A cargo door on a delivery robot swings up about an axis just under the roof, and at its rear end a fixed bracket must hold the pivot and the stop and tie the cargo box to the frame. With the pivot axis as zero, x inward, z up and y rearward from the door rib's outer face, the 8 mm pivot screw (M6 thread) is at x 0, z 0 and the rubber stop's M6 screw at x -24.2, z 10.5; the box's flange has its top at z 5 with holes at x -10 and 160, y 58; a frame plate has its top at z 19 with holes at x 46 and 88, y 139; the roof's underside is at z 26.5. The rib needs about 1 mm of clearance, a push on the open door loads stop and pivot with 450 N each in opposite directions, 23 mm apart, and 100 brackets are needed a year.

Pivot and stop need an upright face, and box and frame need a level one, so the bracket is an angle with a single bend: 4 mm S235, laser-cut, bent and zinc-plated.

The upright web stands 1.2 mm off the rib and is 37 mm high, which leaves 11 mm of metal below the pivot's thread. Pivot and stop screw into M6 threads in it. The stop's thread ends only 1.5 mm below the bend, where a hole cut in the flat would be pulled out of round, so that one is drilled and tapped after bending. The level part lies on the frame plate at z 19 and ends at z 23, below the roof. Keeping it at one level means that 14 mm spacers fill the gap down to the box's flange, and saves the two further bends of a step.

Above the box the level part is 210 mm wide, so its two M5 screws are 170 mm apart. The 450 N pair acts 23 mm apart, about 10.4 N m, which those screws hold with some 61 N each. Towards the frame plate the part narrows to a 62 mm arm, enough for the two M5 screws there.

CAD program (CadQuery, mm):

```python
"""Rear hinge bow, in the robot's coordinates: the brief's zero, on the pivot axis at the rib's outer face, is at x -150, y 227, z 712."""

import math
import cadquery as cq

LIDAR_Y = -365
LIDAR_Z = 831
RIB_Y = (-178, 222)


def sin(degrees):
    return math.sin(math.radians(degrees))


def cos(degrees):
    return math.cos(math.radians(degrees))


def polar(radius, degrees, centre=(0, 0)):
    return (centre[0] + radius * cos(degrees), centre[1] + radius * sin(degrees))


HINGE, DOOR_OPEN = (-150, 712), 100  # x and z of the axis
RIB_T = 10
NECK_W = 14
NECK_ANGLE = 286
BOW_T, BOW_GAP, BOW_X, BUFFER_D = 4, 1.2, (-182, 28), 12
DOOR_STOP = polar((NECK_W + BUFFER_D) / 2, NECK_ANGLE - DOOR_OPEN - 90, polar(23, NECK_ANGLE - DOOR_OPEN, HINGE))
HOOP_Y = (LIDAR_Y, 385)
MAST = (98, 50, 100)
MAST_Z = LIDAR_Z - MAST[2]
BOW_ARM, BOW_ARM_SCREWS, BOW_ARM_Y = (-114, -52), (-104, -62), 19  # each hinge bow's arm is screwed to its hoop's plate
CARGO_Y = (-203, 268)
BOW_FACES = (RIB_Y[0] - RIB_T / 2 - BOW_GAP, RIB_Y[1] + RIB_T / 2 + BOW_GAP)
BOW_WALL_SCREWS = [[(x, y) for x in (-160, 10)] for y in (CARGO_Y[0] - 17, CARGO_Y[1] + 17)]
BOW_HOOP_SCREWS = [[(x, y) for x in BOW_ARM_SCREWS] for y in (HOOP_Y[0] + BOW_ARM_Y, HOOP_Y[1] - BOW_ARM_Y)]

end = 1

top = MAST_Z + BOW_T
web, wall, hoop = BOW_FACES[end], BOW_WALL_SCREWS[end][0][1] + 9, BOW_HOOP_SCREWS[end][0][1] + 9

# The bent sheet, with an inner radius of BOW_T
bow = (
    cq.Workplane("YZ", origin=(BOW_X[0], 0, 0))
    .moveTo(web, 698)
    .lineTo(web, top - 2 * BOW_T)
    .tangentArcPoint((2 * BOW_T, 2 * BOW_T))
    .lineTo(hoop, top)
    .lineTo(hoop, MAST_Z)
    .lineTo(web + 2 * BOW_T, MAST_Z)
    .tangentArcPoint((-BOW_T, -BOW_T))
    .lineTo(web + BOW_T, 698)
    .close()
    .extrude(BOW_X[1] - BOW_X[0])
    .edges("|Y and <Z")
    .fillet(8)
)

# The arm, left between two cutouts
for side, arm in zip(BOW_X, BOW_ARM):
    cutout = (
        cq.Workplane("XY", origin=(0, 0, MAST_Z))
        .polyline([(side, wall), ((side + 2 * arm) / 3, wall), (arm, wall + 25), (arm, hoop), (side, hoop)])
        .close()
        .extrude(BOW_T)
    )
    bow = bow.cut(cutout)

# Tapped holes: hinge and door stop in the web, screws in the top
web_holes = (
    cq.Workplane("XZ", origin=(0, web, 0))
    .pushPoints([HINGE, DOOR_STOP])
    .circle(6 / 2)
    .extrude(-BOW_T)
)
top_holes = (
    cq.Workplane("XY", origin=(0, 0, MAST_Z))
    .pushPoints(BOW_WALL_SCREWS[end] + BOW_HOOP_SCREWS[end])
    .circle(5 / 2)
    .extrude(BOW_T)
)

result = bow.cut(web_holes).cut(top_holes)
```
